Design the lid over the battery hatch of a robot's connector box. A fitter who changes the cells should lift out cells and brake board together. The hatch is 164 × 52 mm, in a flat seat of 205 × 80 mm with M4 threads at (±89, ±32) from its centre. Under the lid hang a circuit board of 78 × 46 mm, centred at (−40, 0), on four 4.2 mm press-in standoffs at ±35 and ±19 from its own centre, and a cell holder centred at (42, 0), with M3 screws 33 mm to each side. Both weigh well under 0.2 kg. Coolant mist settles on top. The maker needs 300 a year.

The lid carries almost nothing, so its threads set the thickness. In 3 mm of S235 the holder's M3 screws get 3 / 0.5 = 6 turns. A 2 mm sheet would leave them only 4.

The blank is laser-cut to 190 × 78 mm with 6 mm corners. That overlaps the hatch by 13 mm on every side, enough for a bead of sealant and for the four 4.5 mm screw holes outside it.

The standoffs are pressed into 4.2 mm holes at (−75, ±19) and (−5, ±19). These are drilled after cutting, because a press fit wants a rounder hole than the laser leaves. The holder's two threads are at (9, 0) and (75, 0). Board and holder both stay inside the hatch's outline, so the whole set lifts straight out. Powder coating keeps rust off. The holder's two threads and the four standoffs, which are open at the top, would by themselves lead coolant through the lid to the board and the cells. So all six M3 screws are set in thread sealant, and the standoffs are pressed in with a smear of it. For the holder, the sealant goes into the lid's threads and not onto the screws, because the anaerobic kind can crack plastic. The cells come out of their holder without a screw being turned, so changing them leaves these seals alone. A screw that is taken out gets fresh sealant.

The part in OpenSCAD (millimetres):

```openscad
// Battery lid.

$fn = 96;

CLEAR_M4 = 4.5;

function grid(x, y) = [[x, y], [-x, y], [-x, -y], [x, -y]];

LID = [190, 78];
LID_R = 6;
LID_T = 3;
LID_SCREWS = grid(89, 32);
BOARD_SCREWS = grid(35, 19);
STANDOFF_D = 4.2;
BOARD_AT = [-40, 0];
PACK_AT = [42, 0];
PACK_SCREWS = [[-33, 0], [33, 0]];
LID_TAP_D = 3;

module holes(places, d) {
    for (p = places)
        translate(p) circle(d = d);
}

linear_extrude(LID_T)
difference() {
    offset(r = LID_R) square(LID - 2 * [LID_R, LID_R], center = true);
    holes(LID_SCREWS, CLEAR_M4);
    // like the standoffs, open to the coolant on top: all are closed with thread sealant
    translate(PACK_AT) holes(PACK_SCREWS, LID_TAP_D);
    translate(BOARD_AT) holes(BOARD_SCREWS, STANDOFF_D);
}
```
